- Place: in a slipping clutch, between a wave spring and a friction lining.
- The spring touches at three crests, with 105 N in all, between Ø25 and Ø30. The lining has a 24.7 bore and is Ø30; it needs even pressure.
- The hub in the middle, of 7075-T6 aluminium, is Ø24.5, with three flats 11.4 mm from the axis, at 90°, 210° and 330°.
- The part must turn with the hub, passing on half the clutch's torque, 0.5 N·m, yet follow the lining along the axis as that wears by tenths of a millimetre.
- A brake pin stands at radius 16 and beyond.
- 6,000 a year, with no fitting work.

Without a stiff layer between them the spring's three crests would dig into the lining. A flat ring of 0.8 mm spring steel spreads their load and gives them a hard face.

It does not make the pressure even, though. Under an even load, 1.2 N/mm, a straight strip of its section would bend 1.2 × 28.6⁴ / (384 × 206,000 × 0.113) = 0.09 mm between two crests, and the curved ring about a third more, where a new paper lining gives about a hundredth at most. So the lining is pressed hardest under the crests and hardly at all midway. The slip torque hangs on the whole 105 N and not on its spread, but the lining may wear unevenly. So every clutch must be bedded in on the finished joint: the motor, with 1.5 N·m at its peak against the clutch's 1, slips it with the brake pin down until the lining has worn to the bent ring. That lets the spring out by about 0.1 of the 0.85 mm it is pressed, and takes about an eighth off the torque. A first clutch must be slipped so, and its torque and lining checked, before the ring is released.

It covers the lining fully, 24.7 to 30 mm, and stays 1 mm inside the pin. Three inner flats at 11.5 mm match the hub's, with 0.1 mm of play. They make the ring turn with the hub, so it never rubs on the spring, and still let it slide.

The flats bear near their ends, about 4.2 mm from the middle once the play is taken up. Each takes 0.5 / 3 / 0.0042 = 40 N, which the hardened ring bears easily. The hub's aluminium is softer: at its yield of some 500 MPa, a strip 0.1 mm wide and 0.8 mm long carries the 40 N, so its corners bed in by a few thousandths and hold.

The whole shape is a flat outline, so it is pierced and blanked from hardened strip, flats included.

The model, in CadQuery:

```python
"""Pressure ring."""

import cadquery as cq

HUB_STEP_D = 24.5
HUB_D = 30
CLAMP_T = 0.8
HUB_FLAT_R, HUB_FLAT_ANGLES = 11.4, (90, 210, 330)  # they turn the pressure ring
STAR_BORE = HUB_STEP_D + 0.2


def hub_flats(height, play=0):
    """What is taken off the brake hub's step for its three flats."""
    return (
        cq.Workplane("XY")
        .polarArray(HUB_FLAT_R + play + 1, HUB_FLAT_ANGLES[0], 360, len(HUB_FLAT_ANGLES))
        .rect(2, 10)
        .extrude(height)
    )


def make_ring(bore, d, width):
    return cq.Workplane("XY").circle(d / 2).circle(bore / 2).extrude(width)


result = make_ring(STAR_BORE, HUB_D, CLAMP_T).union(hub_flats(CLAMP_T, 0.1))
```
